This is the moving contact arm of a 40 A circuit breaker, carrying the full current from a braid to a fixed silver tip, beside the arc. Taking the carrier's 2 mm main pin as datum, the arm hinges on a second 2 mm pin 9.3 behind it, touches the fixed tip about 14.8 in front of it, takes a 0.7 mm spring hook 3.7 behind and 4.3 towards the closing side, and has the braid's 4 × 4 pad welded flat on it 3.6 in front and 4.5 towards the back. The hinge pin turns with the carrier, which swings 30° and brings the contacts together after 20°, so the arm must then tilt on its hinge while the spring, pulling 21 N at a lever of about 4, presses the tip at a lever of about 22; between its neighbours on the hinge pin there is 1.7 of room, and 2,000,000 arms are needed a year.

One flat piece does the work of conductor, lever and spring anchor. It is stamped from 1.5 mm copper, which fits the 1.7 room, and silvered all over to keep the contact face from oxidising.

From the braid to the nose the arm is at least 4 wide, so 40 A flows through 6 mm², or 6.7 A/mm².

The hinge hole is 2.1. Round the main pin there is a slot, 2.2 wide and 3.4 long, instead of a hole. After the contacts meet, the carrier turns up to 10° more, and the arm tilts against it by 10 × 14.8 / 24.1 ≈ 6°. The slot gives 1.4 of travel at 9.3 from the hinge, about 8.6°, so it does not bottom. With a round hole the arm would go rigid at first touch and leave nothing for wear.

The same spring that opens the arm presses it: 21 × 4 / 22 ≈ 3.8 N. The nose is rounded where it meets the tip, and a lug on the back gives the braid its flat weld face.

The model, in CadQuery:

```python
"""Moving contact. Hinged on the second pin, 9.3 behind the main pin; the slot round the main pin gives the overtravel. The braid is welded under the lug on its back."""

from math import sin, tan
import cadquery as cq

PLAY = 0.2
PIN_D = 2

PAWL = (-9.3, 0)
SPRING_EYE = (-3.7, -4.3)
ARM_T = 1.5
LUG, LUG_W, LUG_ANGLE = (3.6, 4.5, 0), 4.2, 15  # the weld under the moving contact, near its axis, where it travels least


def outline(*points):
    """A closed profile through these corners; the third number is the corner's radius."""
    sketch = cq.Workplane("XY")
    corners = [cq.Vector(x, y, 0) for x, y, _ in points]
    for i, corner in enumerate(corners):
        radius = points[i][2]
        back = (corners[i - 1] - corner).normalized()
        ahead = (corners[(i + 1) % len(corners)] - corner).normalized()
        half_angle = back.getAngle(ahead) / 2
        reach = radius / tan(half_angle)
        start = corner + back * reach
        middle = corner + (back + ahead).normalized() * (radius / sin(half_angle) - radius)
        end = corner + ahead * reach
        sketch = sketch.lineTo(start.x, start.y) if i else sketch.moveTo(start.x, start.y)
        sketch = sketch.threePointArc((middle.x, middle.y), (end.x, end.y))
    return sketch.close()


half = LUG_W / 2
lug_plane = cq.Plane(origin=LUG).rotated((0, 0, LUG_ANGLE))
lug = [lug_plane.toWorldCoords(p) for p in ((half, -1.9), (half, half), (-half, half), (-half, -1.3))]

result = (
    outline((-12, -2.7, 2.6), (-5.7, -2.7, 0.8), (-5.7, -6.3, 1.9), (-1.7, -6.3, 1.9), (-1.7, -3.6, 0.7), (3, -3.6, 3),
            (9.5, -0.1, 4), (15.8, -0.2, 2.5), (17.3, 5, 0.8), (15.3, 6, 0.8), (11, 4.2, 4),
            *[(p.x, p.y, 0.8) for p in lug], (-12, 2.7, 2.6))
    .moveTo(*PAWL).circle((PIN_D + 0.1) / 2)
    .moveTo(0, -0.7).slot2D(1.2 + PIN_D + PLAY, PIN_D + PLAY, 90)
    .moveTo(*SPRING_EYE).circle(1.3 / 2)
    .extrude(ARM_T)
)
```
